In each wheel hub of a small robot car, a wheel nut clamps two ball bearings on a stub axle. Something must carry that clamping force from one bearing to the other.

- Axle: 4 mm diameter.
- Bearings: 4 x 8 x 3 mm, with inner rings 5.4 mm in outside diameter. The shields beside these rings must not be touched.
- The outer rings sit in a nylon hub, on either side of a web 2.0 mm thick with a 6.8 mm hole.
- The nut may pull with 1,000 N. None of this may pass through the balls.
- The wheel turns at up to 371 rpm, in dry classrooms.
- 400 a year.

If this piece were shorter than the web, the nut would draw the inner rings together while the web held the outer ones apart, and the balls would carry the force. I make it 2.1 mm long, 0.1 mm more than the web, so the inner rings meet metal first.

The outside is 5.4 mm, the same as the inner rings. It uses nearly their full face, misses the shields and turns 0.7 mm clear of the web. The bore is 4.1 mm, to slip over the axle. That leaves 9.7 mm² of section, and 1,000 N gives 103 MPa, which stainless 303 carries without yielding. It also needs no plating, and it cuts freely. Each ring is turned, drilled and parted from the bar in one chucking, which keeps its bore and outside concentric.

The part in OpenSCAD (millimetres):

```openscad
// Hub spacer.

$fn = 96;

HUB_SPACER = [4.1, 5.4, 2.1];  // 0.1 longer than the web between the seats, so that the wheel nut never loads the balls
eps = 0.01;

// Any plain ring or rod on z = 0: a bearing ring, insert, standoff, spacer or magnet.
module make_sleeve(inside, outside, length) {
    difference() {
        cylinder(d = outside, h = length);
        if (inside > 0)
            translate([0, 0, -eps])
                cylinder(d = inside, h = length + 2 * eps);
    }
}

make_sleeve(HUB_SPACER[0], HUB_SPACER[1], HUB_SPACER[2]);
```
